The moving end of a cable chain must travel with a robot's lift, whose upright plate is 97 mm wide. From the plate's middle, its back face and the top of the beam below, the chain's end stands 124 up on two M4 screws 56 to the left, 71.5 and 102.5 back, and covers 68 to 44 left and 51 to 123 back; the plate has M4 threads at ±35, 96.8 up, screw heads 7 mm wide and 4 high at 10 and 28 right, 79.3 up, and a cable opening from 126 up. Other cables leave the chain to the right and drop down 32 right of the middle, behind the plate. Chain and cables weigh about 10 N on it, at 0.5 g sideways; 150 a year.

A shelf and a wall from one folded sheet are enough. The shelf is 80 mm wide and 123.5 deep, so the chain's end lies on it fully, and stops 8 mm right of the middle, which leaves the dropping cables their way down.

The right-hand screw lies beyond the shelf, so the wall alone runs on to the right as an ear. Its top stays below the plate's cable opening. Two 9 mm holes let the screw heads through; without them the wall couldn't lie flat on the plate.

With 10 N at 87 mm from the fold, a 3.04 mm shelf sags 0.06 mm, and the wall, which bends above its screws 27 mm below the shelf's top, adds 0.05 mm: 0.11 mm in all. 1.21 mm sheet would sag 1.7 mm and shake at every turn. The chain's screws go into M4 nuts clinched under the shelf, so they are driven from above with no nut to hold.

DC01 is laser-cut, folded, tumbled to take the edges off beside the cables, and powder-coated.

The model, in OpenSCAD:

```openscad
// Chain bracket. x runs right from the plate's middle, y back and z up; the plate's back face lies at y = 415.5, the top of the beam at z = 503.21.

$fn = 96;
eps = 0.01;

// steel gauges
THIN = 1.21;
THICK = 3.04;
BEND_R = 3.2;  // inside radius
THICK_R = THICK + BEND_R;  // outside radius
CLEAR_M4 = 4.5;
CLINCH_M4 = 5.4;  // hole
PILLAR = 11;
BED_W = 116;
BLOCK_H = 24;
CARRIAGE_T = 10;
WING_H = 9;
WING_TOP = BLOCK_H + CARRIAGE_T + WING_H;

// the small drive
SMALL_FOOT_Y = 9;
SMALL_MOTOR_X = -61;
SMALL_BRACKET_T = 10;
SMALL_BLOCK_X = SMALL_MOTOR_X + SMALL_BRACKET_T / 2;

X_RAIL_Y = 458.5;
X_Z = 433;
X_POSE = -124;
BEAM_TOP = X_Z + BED_W / 2 + PILLAR + THIN;
Z_DATUM = 514;
Z_DRIVE_X = -12.5;
Z_SCREW_Y = 19;
Z_BACK_Y = X_RAIL_Y - WING_TOP;
CHAIN_Y = [470, 535];
CHAIN_R = 62;
CHAIN_MOVING_X = -168;
CHAIN_FOOT = 24;
CHAIN_SCREW_Y = [487, 518];
SHELF_Z = BEAM_TOP + 2 * CHAIN_R;
SHELF_X = [-72, 8];  // x from the plate's middle
SHELF_BACK = CHAIN_Y[1] + 4;
SHELF_WALL = 77;
SHELF_EAR = 54;
SHELF_SCREW_X = 35;
SHELF_SCREW_Z = 600;

left = SHELF_X[0];
right = SHELF_X[1];
front = Z_BACK_Y;
bottom = SHELF_Z - SHELF_WALL;

function both(v, mid = 0) = [mid - v, mid + v];

// A point of the bend, at radius r and angle a.
function bend(r, a) = [front + THICK_R + r * cos(a), SHELF_Z - THICK_R + r * sin(a)];

// The bent sheet, seen along x: y to the right, z up.
module section() {
    step = 360 / $fn;
    polygon(concat(
        [[front, bottom]],
        [for (i = [0 : $fn / 4]) bend(THICK_R, 180 - i * step)],
        [[SHELF_BACK, SHELF_Z], [SHELF_BACK, SHELF_Z - THICK]],
        [for (i = [0 : $fn / 4]) bend(BEND_R, 90 + i * step)],
        [[front + THICK, bottom]]
    ));
}

// Widens the leg to the right, clear of the bend.
module ear() {
    translate([right - eps, front, bottom])
        cube([SHELF_EAR + eps, THICK, SHELF_WALL - THICK_R - THICK]);
}

module drill_back(x, z, d) {
    translate([x, front - eps, z])
        rotate([-90, 0, 0])
            cylinder(d = d, h = THICK + 2 * eps);
}

module drill_down(x, y, d) {
    translate([x, y, SHELF_Z - THICK - eps])
        cylinder(d = d, h = THICK + 2 * eps);
}

module chain_bracket() {  // x from the plate's middle
    difference() {
        union() {
            translate([left, 0, 0])
                rotate([90, 0, 90])
                    linear_extrude(right - left)
                        section();
            ear();
        }
        for (x = both(SMALL_FOOT_Y, Z_SCREW_Y))
            drill_back(x, Z_DATUM - Z_DRIVE_X - SMALL_BLOCK_X, 9);  // lets the screw heads on the plate through
        for (x = both(SHELF_SCREW_X))
            drill_back(x, SHELF_SCREW_Z, CLEAR_M4);
        for (y = CHAIN_SCREW_Y)
            drill_down(CHAIN_MOVING_X - CHAIN_FOOT / 2 - X_POSE, y, CLINCH_M4);
    }
}

chain_bracket();
```
